Seal the screw cap under a 10-litre spray tank. The cap carries the suction hose and comes off for cleaning the strainer.

Measured on the outlet's axis:
- the neck's flat rim runs from 28 to 42.4 mm diameter;
- the cap's crown is 43.1 mm across inside, and the seal must stay in it when the cap is off;
- a strainer flange, 32 mm across and 2 mm thick, lies on the rim and is clamped by the cap;
- with the cap tight, 2 mm remains between rim and crown.

The liquid's head is about 0.02 bar. The neck is moulded, so its rim isn't quite flat. Crop chemicals; 500 a year.

At 0.02 bar the seal needs little pressure, but it has to follow an uneven moulded rim. A soft closed-cell polyethylene foam does that with a light turn of the cap, and its closed cells don't soak up the liquid.

The ring is die cut from 3 mm sheet. The strainer flange stops the cap at 2 mm, so the foam is always squeezed by a third, however hard the cap is turned. The 33 mm bore clears the flange by 0.5 mm all round. The outside is 43.4 mm, 0.3 mm more than the crown, so the ring stays in the cap as a push fit. On the rim it still seals over a width of 4.7 mm.

CAD program (build123d, mm):

```python
"""Outlet gasket."""

from build123d import *

def turned(profile):
    """A solid of revolution about z, from (radius, height) points."""
    with BuildPart() as part:
        with BuildSketch(Plane.XZ):
            with BuildLine():
                Polyline(*profile, close=True)
            make_face()
        revolve(axis=Axis.Z)
    return part.part


def ring(bore, outside, height, start=0):
    return turned([(bore / 2, start), (outside / 2, start), (outside / 2, start + height), (bore / 2, start + height)])


SUMP_D = 48
THREAD_H = 2.3
GASKET_T = 3
STRAINER_RIM_D = 32
OUTLET_GASKET = (STRAINER_RIM_D + 1, SUMP_D - 2 * THREAD_H)

result = ring(*OUTLET_GASKET, GASKET_T)
```
